- Pushes a landed drone's legs across a flat pad to the middle. Two work against each other; 600 a year.
- Datum: the middle of the pad's top.
- Each end is screwed to a carriage plate, whose inner face is 273 from the middle. Two M3 screws, 7 apart in the direction of push, 24 above the pad.
- Another pair of bars crosses underneath, its top 15 above the pad. A fixed rim's underside is 32 above the pad.
- At rest the bar lies wholly under the rim, whose opening ends 250 from the middle. Behind it the nuts of a camera and a lamp hang 3 below the rim, and begin 270 from the middle.
- Load: up to 100 N anywhere along it; it should bend less than 2 mm.
- Rain, sun and sliding plastic legs.

There are 17 mm of height between the lower bars and the rim, and 20 mm of depth in the direction of push, from the rim's opening to the nuts. So the bar is 12 mm high, with 3 mm free below and 2 mm above, and 16 mm deep, with 4 mm free behind.

With 100 N in the middle of a 546 mm span, resting freely at its ends, it bends 1.2 mm at 27 MPa. The same section laid the other way would bend 2.1 mm, which is over the limit.

6063-T6 flat bar comes in that section, so it is only sawn to length, tapped M3 twice in each end and anodised black. The anodising gives the legs a hard face to slide on and stands the weather. The threads are 9 mm deep, three diameters, because they sit in aluminium and take every push.

The part in OpenSCAD (millimetres):

```openscad
// Centring bar, about its own middle, which rides 24 above the pad. x is the direction of push, z is up.

$fn = 96;

PITCH = 0.5;  // M3
DECK_HALF = 260;
SLIDE_H = 13;
BAR_W = 16;
BAR_H = 12;
BAR_SCREWS = 7;
BAR_THREAD = 9;
BAR_V = DECK_HALF + SLIDE_H;
SIDES = [1, -1];
EPS = 0.01;

// A blind hole down along -z from the origin.
module hole(r, depth) {
    translate([0, 0, -depth])
        cylinder(r = r, h = depth + EPS);
}

difference() {
    cube([BAR_W, 2 * BAR_V, BAR_H], center = true);
    for (s = SIDES, i = SIDES)
        translate([i * BAR_SCREWS / 2, s * BAR_V, 0])
            rotate([-90 * s, 0, 0])
                hole(1.5, BAR_THREAD + 2 * PITCH);  // tapped M3
}
```
